Children use this fastener to hold a thin-eyed cover under a rod of a toy robot, pushing it in from outside with a thumb and no more than 50 N, and pulling it out again many times. From the eye's outer face the hole first has a step 8.7 mm wide and 0.6 mm deep, then narrows from 7.94 to 7.8 mm at 2.2 mm depth and stays so to 5 mm, where the rod begins with the same step and taper and is 7.8 mm wide from 7.2 to 12.8 mm. Four per robot each carry up to 4 N sideways when the cover bumps into something, two more simply close a 10 mm deep hole in the arm links, and 120,000 are needed a year.

A pin that is pushed in and pulled out many times must spring, so I mould it in acetal. It is a tube with a 5.6 mm bore at its ends and walls of about 1.1 mm.

A collar 8.5 mm across and 1 mm thick stops it. Half the collar sinks into the eye's step, and half stands proud. Alone, that would leave a child no edge to pull the pin out by: the proud half is a plain disc 0.5 mm high, and its underside lies in the step. So the pin has a head 10 mm wide and 1.5 mm thick, on a neck as wide as the collar that holds it 1 mm clear of the eye, and nails or a flat lever get under its 0.75 mm rim. On the arm links the head stands 2.5 mm proud, and the arms swing past beside it with over 5 mm to spare. The shank ends 9.6 mm below the collar's middle, which is 4.6 mm inside the rod and still short of the far face of a 10 mm hole.

It grips in two places. A narrow band of 7.85 mm holds in the eye, and the end of 7.88 mm holds in the rod. Between them the shank is relieved to 7.76 mm, so it does not rub over its whole length. A slit 1.2 mm wide and 5 mm deep lets the end close as it enters. The 4 N side load on the slit tube's 21 mm² is negligible. The push must still be measured against the 50 N limit.

The part in CadQuery (millimetres):

```python
"""Short pin. Pushed in from outside until its collar seats, and pulled out by its head."""

import math
import cadquery as cq

PITCH = 10  # hole pitch, and the section of every rod
HALF = PITCH / 2
DRAFT = 1
HOLE_D = 7.8  # straight land of every hole
HOLE_LAND = 5.6
FLARE = HALF - HOLE_LAND / 2  # from the face to the land
GRIP = 0.08  # the slit end of a pin is this much larger than its hole
PEG_GRIP = 0.05  # likewise the band behind the collar, which has no slit
PIN_BAND, PIN_WAIST = 1.5, 7.76  # the length of that band in the land, and the free shank beyond it
PIN_D = HOLE_D + GRIP
PIN_BORE = 5.6
COLLAR_D, COLLAR_WIDTH = 8.5, 1
BUTTON_HEAD, HEAD_GAP = (10, 1.5), 1  # width and thickness of the head, and how far it stands clear of the eye
SLIT, LONG_SLIT = 1.2, 5  # width and depth
PIN_ENTRY = 4.8  # a pin goes half way into a hole, so that two can share one
LEAD_IN = 0.4


def lean(height):
    """How far a drafted wall leans over that height."""
    return height * math.tan(math.radians(DRAFT))


def shank(length, collar=COLLAR_WIDTH / 2):
    """(radius, distance) along one end of a pin, from its collar to the bore at its tip. It bears on a narrow band and on its slit end, and is free between."""
    r, band, waist = PIN_D / 2, (HOLE_D + PEG_GRIP) / 2, PIN_WAIST / 2
    return [
        (COLLAR_D / 2, collar),
        (band, collar),
        (band, FLARE + PIN_BAND),
        (waist, FLARE + PIN_BAND + LEAD_IN),
        (waist, length - LONG_SLIT),
        (r, length - LONG_SLIT + 1),
        (r, length - LEAD_IN),
        (r - LEAD_IN / 2, length),
        (PIN_BORE / 2, length),
    ]


def below(profile):
    """The same profile under z = 0, from its tip upward."""
    return [(r, -z) for r, z in profile[::-1]]


low = -2 * PIN_ENTRY
high = HEAD_GAP + BUTTON_HEAD[1]
head = [(COLLAR_D / 2, HEAD_GAP), (BUTTON_HEAD[0] / 2, HEAD_GAP), (BUTTON_HEAD[0] / 2, high), (PIN_BORE / 2, high)]  # on a neck as wide as the collar

tube = (
    cq.Workplane("XZ")
    .polyline([(PIN_BORE / 2 - lean(max(high, -low)), 0), *below(shank(-low)), *head])
    .close()
    .revolve(360, (0, 0, 0), (0, 1, 0))
)
slit = cq.Workplane("XY").workplane(offset=low).rect(SLIT, PITCH).extrude(LONG_SLIT, taper=DRAFT)

result = tube.cut(slit)
```
